Each wheel drive of a 100 kg robot hangs on a swing arm. A second member, parallel to the arm, stops the drive from turning and carries its torque into the frame. Design that member.

- It joins two fixed sleeves of 11.85 mm diameter, 100 mm apart, the same distance as the arm's pivots.
- On each sleeve there is 14.2 mm between a collar and a washer.
- Bearings are chosen: two flanged polymer bushes at each end, 12 mm bore, 14 mm outside, 6 mm long with a 1 mm flange.
- Load: up to 1.5 kN along its length, pull or push.
- Motion: 14° each way.
- The swing arm is 40 mm wide and moves in the same plane. Its centre line comes as close as 46 mm.
- The damper passes between the two sleeves, on the wheel's side. Its spring seat comes within 7 mm of the member's middle plane.
- Wet and gritty surroundings; 240 a year.

This is a flat bar with two eyes, so it is laser-cut from 12 mm aluminium 6061 plate. Both eyes are then reamed in a jig, because their distance must match the arm's. Black anodising protects it.

With a 1 mm bush flange on each face, the 12 mm plate makes 14 mm and leaves 0.2 mm of side play on the sleeve. The eyes are bored 13.98 mm for a press fit.

The eyes are 26 mm across, which leaves 6 mm of wall round the bushes. The weakest section is there: 1,500 / (12 x 12) = 10 MPa. The bar between them is 16 mm wide and blends into the eyes with 10 mm radii. Stress would allow less, but a thinner plate would give the two bushes less room in each eye.

An eye reaches 13 mm toward the arm and the arm 20 mm toward the eye, so 13 mm stays free at the closest point. On the wheel's side, half the plate is 6 mm, which leaves 1 mm to the damper's spring seat, and side play takes a part of that. So nothing may stand out from that face between the eyes.

The part in CadQuery (millimetres):

```python
"""Reaction link."""

import cadquery as cq

GRIP = 0.02
ARM_L = 100
LINK_T = 12
LINK_W = 16
LINK_EYE_D = 26
LINK_BUSH_D = 14

LINK_EYES = [(0, 0), (ARM_L, 0)]


def make_reaction_link():
    """Takes the drive's torque into the frame, so that this torque doesn't load the spring."""
    return (
        cq.Workplane("XY")
        .box(ARM_L, LINK_W, LINK_T, centered=(False, True, True))
        .pushPoints(LINK_EYES)
        .circle(LINK_EYE_D / 2)
        .extrude(LINK_T / 2, both=True)
        .edges("|Z")
        .filter(lambda e: abs(abs(e.Center().y) - LINK_W / 2) < 0.01)
        .fillet(10)
        .faces(">Z")
        .workplane(origin=(0, 0, 0))
        .pushPoints(LINK_EYES)
        .hole(LINK_BUSH_D - GRIP)
    )


result = make_reaction_link()
```
